Riders in a small bus slap an emergency stop button in the ceiling. The ceiling is a 3 mm plastic panel that would flex or crack, so a bracket above it must take the blow to the nearest roof bow.
- The button's axis stands 35 mm from the side of the bow, a 40 mm square steel tube with a 2 mm wall and outer corners of 4 mm radius.
- The panel's upper face is level with the bow's underside.
- The button has a 22 mm threaded neck. Its 13 mm of thread must hold the panel, this bracket and a nut 6 mm high and 30 mm across.
- Blow: 300 N straight up on the button.
- The space above is dry and closed, but the button's cables pass there.
- Forty a year.

The neck leaves 13 − 3 − 6 = 4 mm for the bracket, so I choose 3 mm plate. Laser-cut S235 is enough, and it welds directly to the bow.

The plate lies flat on the panel, with one edge against the bow's rounded lower corner. The blow bends it most at that edge: 300 N × 35 mm = 10.5 N m. I make the edge 90 mm wide, which gives 10,500 / (90 × 3² / 6) = 78 MPa, a third of the yield stress. That needs a weld as thick as the plate. The tube's side is flat only from 4 mm up, so the edge all but touches the corner at its top and stands 4 mm off at its bottom, the face that the blow pulls. The weld must fill this groove from below along all 90 mm and be ground flush for the panel, with a small fillet on top. Away from the bow the moment falls, so the plate tapers to 56 mm at its free end, 28 mm past the button, with corners of 15 mm radius. That still leaves a full seat for the nut round the 22.5 mm hole. A flat piece needs no bending and keeps the loft clear for cables.

The model, in build123d:

```python
"""Stop bracket."""

import math
from build123d import *

STOP_REACH = 35
STOP_BRACKET_T = 3
BUTTON_HOLE = 22.5


def outline(*corners):
    """A face through corners (x, y); (x, y, r) is rounded."""
    points, rounds = [Vector(c[0], c[1]) for c in corners], []
    for k, (p, corner) in enumerate(zip(points, corners)):
        if len(corner) < 3:
            rounds.append((p, None, p))
            continue
        a, b = (points[k - 1] - p).normalized(), (points[(k + 1) % len(points)] - p).normalized()
        half = math.acos(a.dot(b)) / 2
        back = corner[2] / math.tan(half)
        rounds.append((p + a * back, p + (a + b).normalized() * (corner[2] / math.sin(half) - corner[2]), p + b * back))
    edges = []
    for (start, middle, end), (following, _, _) in zip(rounds, rounds[1:] + rounds[:1]):
        if middle is not None:
            edges.append(Edge.make_three_point_arc(start, middle, end))
        if (following - end).length > 1e-6:
            edges.append(Edge.make_line(end, following))
    return face_up(edges)


def face_up(edges):
    face = Face(Wire(edges))
    return face if face.normal_at().Z > 0 else -face


def plate(t, shape, *holes, less=()):
    """A flat piece on the XY plane. Holes: (diameter, places)."""
    with BuildPart() as piece:
        with BuildSketch():
            add(shape)
            for cut_out in less:
                add(cut_out, mode=Mode.SUBTRACT)
            for d, places in holes:
                with Locations(*places):
                    Circle(d / 2, mode=Mode.SUBTRACT)
        extrude(amount=t)
    return piece.part


result = plate(STOP_BRACKET_T, outline((-STOP_REACH, -45), (28, -28, 15), (28, 28, 15), (-STOP_REACH, 45)), (BUTTON_HOLE, [(0, 0)]))
```
